Cups and bottles are engraved while they lie on two parallel driven rollers. Design the roller; both are the same.

- Work: 60 to 120 mm in diameter, up to 250 mm long. Axes can be set 65 to 90 mm apart.
- Each end runs in an 8 x 16 x 5 ball bearing, flush with the inner face of its post. The inner faces are 302 mm apart. The bearing's inner ring is 10.6 mm outside.
- Beyond one post sits a toothed pulley, bore 8 mm. Measured from that post's inner face: belt 19 mm, M4 set screw 28.5 mm, end of hub 32 mm.
- Worst load: 100 N at mid-length, 60 N belt pull, 120 rpm.
- The bearing must pass over the pulley's seat during assembly.
- 800 a year.

The smallest work sets the diameter. With axes 65 mm apart, 22 mm rollers leave a 43 mm gap, so a 60 mm cup can't drop through.

The barrel is 300 mm long, 1 mm short of each post. Under 100 N it bends about 0.08 mm, which engraving won't show, so 6061 aluminium is stiff enough and keeps the moving mass low. Each roller is turned from one bar, which keeps journals and barrel in line.

At each end a 10 mm shoulder meets only the bearing's inner ring. The bearing seats are 8.005 mm for a light fit. Past the seat, the driven end drops to 7.98 mm through a short cone, so bearing and pulley slide on by hand.

The belt pulls 16.5 mm outside the bearing's middle: 60 x 16.5 / 50 = 20 MPa in the 8 mm shaft. A milled flat, 0.5 mm deep, takes the set screw.

The part in build123d (millimetres):

```python
"""Roller, along z. Its barrel's driven end is z = 0; the inner face of the post on that side is z = 1."""

from build123d import *

PULLEY_FACE = 10
PULLEY_HUB = 7
SET_SCREW_Z = PULLEY_FACE / 2 + 1 + PULLEY_HUB / 2
SHAFT_FLAT = (8, 0.5)
BEARING = (8, 22, 7)
ROLLER_D = 22
ROLLER_LENGTH, ROLLER_SHOULDER = 300, (10, 1)
ROLLER_BEARING = (8, 16, 5)
ROTARY_BELT_X = 20
CUT = Mode.SUBTRACT


def pair(span, mid=0):
    return [mid - span / 2, mid + span / 2]


def outline(points):
    """A polygon; a third number rounds that corner."""
    turning = sum(a[0] * b[1] - b[0] * a[1] for a, b in zip(points, [*points[1:], points[0]]))
    with BuildSketch() as sketch:
        Polygon(*[p[:2] for p in (points if turning > 0 else points[::-1])], align=None)
        for u, v, radius in (p for p in points if len(p) == 3):
            fillet(sketch.vertices().sort_by_distance((u, v, 0))[0], radius)
    return sketch.sketch


def rectangles(points, width, height, radius=0):
    with BuildSketch() as sketch:
        with Locations(*points):
            RectangleRounded(width, height, radius) if radius else Rectangle(width, height)
    return sketch.sketch


def pad(axis, sketch, start, end, mode=Mode.ADD):
    """Extrudes a sketch between two stations of an axis. The sketch is in y, z for "x"; x, z for "y"; x, y for "z"."""
    plane, way = {"x": (Plane.YZ, Vector(1, 0, 0)), "y": (Plane.XZ, Vector(0, 1, 0)), "z": (Plane.XY, Vector(0, 0, 1))}[axis]
    extrude(Pos(way * min(start, end)) * (plane * sketch), abs(end - start), dir=way, mode=mode)


def pocket(axis, sketch, start, end):
    pad(axis, sketch, start, end, CUT)


def turn(profile, at=(0, 0), mode=Mode.ADD):
    """Revolves a profile of (diameter, z) about an upright axis."""
    section = Plane.XZ * outline([(p[0] / 2, *p[1:]) for p in profile])
    revolve(Pos(*at) * section, Axis((*at, 0), (0, 0, 1)), mode=mode)


def solid(profile):
    """Closes a turned outline on its axis."""
    return [(0, profile[0][1]), *profile, (0, profile[-1][1])]


SHAFT_D = BEARING[0] - 0.02  # f7: it slides through bearing and pulley by hand
ROLLER_TIP, ROLLER_FLAT = ROTARY_BELT_X + SET_SCREW_Z + PULLEY_HUB / 2, ROTARY_BELT_X + SET_SCREW_Z
JOURNAL_D = ROLLER_BEARING[0] + 0.005  # k5


def roller_end(driven):
    """The turned outline of one end, from its tip to the knurl. At the driven end a cone leads the bearing onto its journal."""
    shoulder, seat = ROLLER_SHOULDER
    journal = seat + ROLLER_BEARING[2] + 1
    neck = [(JOURNAL_D, seat), (shoulder, seat), (shoulder, 0), (ROLLER_D - 2, 0), (ROLLER_D, -1)]
    if driven:
        return [(SHAFT_D - 1, ROLLER_TIP), (SHAFT_D, ROLLER_TIP - 0.5), (SHAFT_D, journal + 1), (JOURNAL_D, journal), *neck]
    return [(d, -ROLLER_LENGTH - z) for d, z in ((JOURNAL_D - 1, journal), (JOURNAL_D, journal - 0.5), *neck)]


with BuildPart() as part:
    turn(solid(roller_end(True) + roller_end(False)[::-1]))  # the barrel's diamond knurl is drawn plain
    pocket("y", rectangles([(ROLLER_BEARING[0] / 2, ROLLER_FLAT)], 2 * SHAFT_FLAT[1], SHAFT_FLAT[0]), *pair(ROLLER_BEARING[0]))

result = part.part
```
